Design the middle body of a 60 mm square servo motor, which holds the stator and leads its heat away. All lengths run from its front face; it is 53.5 mm long. The stator, 55.08 mm across and 36 mm long, starts at 10.5 and must hold 3.4 N m at 105 °C. The front flange enters with a 53.98 mm spigot, the rear shield with one of 54.98 mm, both 4 mm long, each sealed by a 1 mm O-ring. M3 screws come on a 63 mm circle: four in front at 58 degrees and every 90, eight behind at 58 and 32 degrees. M5 heads of 8.5 mm must pass along the corners, 24.75 mm from both centre planes. A cable cap covers 19 to 52.5 on top. It has M2.5 screws 11.9 mm either side of the middle at 38.5, and an M2.5 earth screw 10.3 mm to one side at 30.4. Three leads reach it from behind the stator, up to 13.4 mm off centre, through a gap 29 mm wide in the top of the rear shield's spigot. 30,000 a year.

The section is the same from end to end and the bore must be straight, so I extrude it in 6063-T6, saw it and bore it. A casting would need draft in a wall that is only 2.5 mm thick at the middle of each side.

The corners are relieved to flats 19.7 mm from the centre planes, with a 5.5 mm radius, which lets the M5 heads by. Two shallow grooves run along each of the left and right sides.

The stator's seat is bored to 55 mm from the rear and stops at a shoulder at 10.5, where the front bore of 54 mm begins. The fit is 0.08 mm tight. At 105 °C aluminium outgrows steel by about 0.05 mm on this diameter, so little grip remains and the stator is bonded in as well.

Each end has a gland 0.8 mm deep, which squeezes the 1 mm cord by 20%. The window for the leads is 28 x 7.2 mm, from 43.5 to 50.7. The cap's screws sit far off the middle, where the round bore leaves 5 mm of wall to tap. Their holes run through to the bore, outside the cap's gasket, so thread lock seals them. The outside is anodised black, the seats are masked. Anodising insulates, so a toothed washer under the earth lug bites through it to the metal.

CAD program (CadQuery, mm):

```python
"""Housing. z = 0 is its front face and +Y its top.

STACK_Z, WINDOW_FROM_Z, WINDOW_TO_Z and POWER's front run from the motor's mounting face, FLANGE_T ahead of that.
"""

import math
import cadquery as cq

FRAME = 60
FLANGE_T = 8.5
HOUSING_L = 53.5
HALF = FRAME / 2
FLAT, RELIEF_R, EDGE_R = 19.7, 5.5, 2  # half of a side between the corner reliefs
GROOVE_FROM, GROOVE_TO, GROOVE_DEEP = 9.5, 14.8, 1.2
SCREW_CIRCLE, BODY_SCREW_ANGLE = 63, 58
COVER_SCREW_ANGLE = 90 - BODY_SCREW_ANGLE
BODY_THREAD_L = 8
BODY_DRILL_L = 9.5
FRONT_SPIGOT_D = 54
GLAND_W = 1.35
GLAND_DEEP = 0.8
GLAND_EDGE = 0.25
STACK_Z = 19
STATOR_D = 55
POWER = dict(front=27.5, screw=(11.9, 19.5))
WINDOW_W, WINDOW_FROM_Z, WINDOW_TO_Z, WINDOW_CORNER = 28, 52, 59.2, 2.5
EARTH_AT = (-10.3, 11.4)


def polar(r, angle):
    return r * math.cos(math.radians(angle)), r * math.sin(math.radians(angle))


def turned(*corners):
    """Half a section, as (radius, z), revolved about Z."""
    return cq.Workplane("XZ").polyline(corners).close().revolve(360, (0, 0, 0), (0, 1, 0))


def frame():
    """The square with relieved corners."""
    reliefs = (
        cq.Workplane("XY")
        .rarray(2 * FLAT + HALF, 2 * FLAT + HALF, 2, 2)
        .rect(HALF, HALF)
        .extrude(HOUSING_L)
        .edges("|Z")
        .fillet(RELIEF_R)
    )
    return (
        cq.Workplane("XY")
        .rect(FRAME, FRAME)
        .extrude(HOUSING_L)
        .cut(reliefs)
        .edges("|Z")
        .filter(lambda e: max(abs(e.Center().x), abs(e.Center().y)) > HALF - 0.01)
        .fillet(EDGE_R)
    )


def screw_spots(angle):
    return [polar(SCREW_CIRCLE / 2, angle + 90 * k) for k in range(4)]


def tapped_hole(d, length, drill, depth):
    """A blind tapped hole that runs from z = 0 to +z."""
    tip = depth + drill / 2 / math.tan(math.radians(70))
    return turned((0, 0), (d / 2, 0), (d / 2, length), (drill / 2, length), (drill / 2, depth), (0, tip))


def housing_extrusion():
    """The extrusion's outside: two shallow grooves run along each of the left and right sides."""
    grooves = (
        cq.Workplane("XY")
        .polyline([(HALF, GROOVE_FROM), (HALF - GROOVE_DEEP, GROOVE_FROM + 1), (HALF - GROOVE_DEEP, GROOVE_TO - 1), (HALF, GROOVE_TO)])
        .close()
        .extrude(HOUSING_L)
        .edges("|Z and <X")
        .fillet(0.5)
        .mirror("XZ", union=True)
        .mirror("YZ", union=True)
    )
    return frame().cut(grooves)


def housing_top_holes():
    """(x, z) of the power cap's two screws and of the earth screw."""
    (x, y), front = POWER["screw"], POWER["front"] - FLANGE_T
    return [(x, front + y), (-x, front + y), (-EARTH_AT[0], front + EARTH_AT[1])]


front, seat, shoulder, floor = FRONT_SPIGOT_D / 2, STATOR_D / 2, STACK_Z - FLANGE_T, HOUSING_L - GLAND_DEEP
bore = turned((0, 0), (front + GLAND_W, 0), (front + GLAND_W, GLAND_DEEP), (front + GLAND_EDGE, GLAND_DEEP), (front, GLAND_DEEP + GLAND_EDGE),
              (front, shoulder), (seat, shoulder), (seat, floor - GLAND_EDGE), (seat + GLAND_EDGE, floor),
              (seat + GLAND_W, floor), (seat + GLAND_W, HOUSING_L), (0, HOUSING_L))
housing = housing_extrusion().cut(bore)

hole = tapped_hole(3, BODY_THREAD_L, 2.5, BODY_DRILL_L)
for x, y in screw_spots(BODY_SCREW_ANGLE):
    housing = housing.cut(hole.translate((x, y, 0)))
rear_hole = hole.rotate((0, 0, 0), (1, 0, 0), 180)
for x, y in screw_spots(BODY_SCREW_ANGLE) + screw_spots(COVER_SCREW_ANGLE):
    housing = housing.cut(rear_hole.translate((x, y, HOUSING_L)))

window = (
    cq.Workplane("XZ", origin=(0, HALF, 0))
    .center(0, (WINDOW_FROM_Z + WINDOW_TO_Z) / 2 - FLANGE_T)
    .rect(WINDOW_W, WINDOW_TO_Z - WINDOW_FROM_Z)
    .extrude(HALF / 2)
    .edges("|Y")
    .fillet(WINDOW_CORNER)
)
top_holes = (
    cq.Workplane("XZ", origin=(0, HALF, 0))
    .pushPoints(housing_top_holes())
    .circle(2.5 / 2)
    .extrude(HALF / 2)
)

result = housing.cut(window).cut(top_holes)
```
